Two hundred of these sheets make a motor's rotor, 100 mm long; that is one million sheets a year. The rotor turns at up to 3,000 rpm and passes 28.5 N m to its shaft.

The stator round it has a 74 mm bore, twelve teeth, and wants 1 mm of air at the middle of each pole. Cogging against those teeth should stay below 5% of 9.5 N m.

Eight block magnets, 7 x 19.5 mm in section and 102 g each, form the eight poles. They sit inside the sheets with their middles 29.5 mm from the axis, square to the radius, and are bonded in.

The shaft's seat is 36.05 mm, with a keyway 5 wide and 2 deep in line with one pole. The stack is pressed on hot and must not creep round.

For sheets by the million I choose a progressive die and 0.5 mm M400-50A strip with bonding varnish.

The outside is 72 mm at the middle of each pole, which gives the 1 mm gap. It isn't a circle: each pole is its own arc and falls 1 mm toward its neighbours. The field then fades in and out at the pole's edges, which softens cogging. The amount still needs a test.

The magnet pockets are 7.2 x 19.7 mm, with 0.1 mm all round for adhesive. The steel bridge outside each pocket's corner is only 1 mm, twice the sheet's thickness, because a wider bridge would short more of the magnet's flux. At 3,000 rpm magnet and pole cap push outward with about 410 N. That shears the two bridges at only 2 MPa, but it also bends the cap between them, which puts up to about 40 MPa into each bridge. The steel yields near 300 MPa.

The bore is 36 mm, tight on the 36.05 seat. A tab 4.9 wide and 1.8 high enters the keyway. Its rounded corners leave 1.25 mm of flat flank in the keyway. If it carried peak torque alone, 1,680 N over the whole stack would press it at about 13 MPa.

The part in CadQuery (millimetres):

```python
"""Rotor lamination."""

import math
import cadquery as cq

SHEET = 0.5
POLES, ROTOR_D, ROTOR_BORE = 8, 72, 36
POLE_DROP = 1  # each pole is an arc that falls away toward its neighbours, against cogging
MAGNET, MAGNET_R, MAGNET_PLAY = (7, 19.5), 29.5, 0.1
TAB = (4.9, 1.8)


def polar(radius, angle):
    return radius * math.cos(math.radians(angle)), radius * math.sin(math.radians(angle))


MAGNET_SLOT_R = 0.4


def magnet_slots():
    return (
        cq.Workplane("XY")
        .polarArray(MAGNET_R, 0, 360, POLES)
        .rect(MAGNET[0] + 2 * MAGNET_PLAY, MAGNET[1] + 2 * MAGNET_PLAY)
        .extrude(SHEET)
        .edges("|Z")
        .fillet(MAGNET_SLOT_R)
    )


def rotor_bore():
    """The bore with the tab that keys the sheet to the shaft."""
    tab = (
        cq.Workplane("XY")
        .center(0, ROTOR_BORE / 2)
        .rect(TAB[0], 2 * TAB[1])
        .extrude(SHEET)
        .edges("|Z")
        .fillet(MAGNET_SLOT_R)
    )
    return cq.Workplane("XY").circle(ROTOR_BORE / 2).extrude(SHEET).cut(tab)


def rotor_rim():
    rim = cq.Workplane("XY").moveTo(*polar(ROTOR_D / 2 - POLE_DROP, -180 / POLES))
    for k in range(POLES):
        rim = rim.threePointArc(
            polar(ROTOR_D / 2, k * 360 / POLES),
            polar(ROTOR_D / 2 - POLE_DROP, (k + 1 / 2) * 360 / POLES),
        )
    return rim.close().extrude(SHEET)


result = rotor_rim().cut(rotor_bore()).cut(magnet_slots())
```
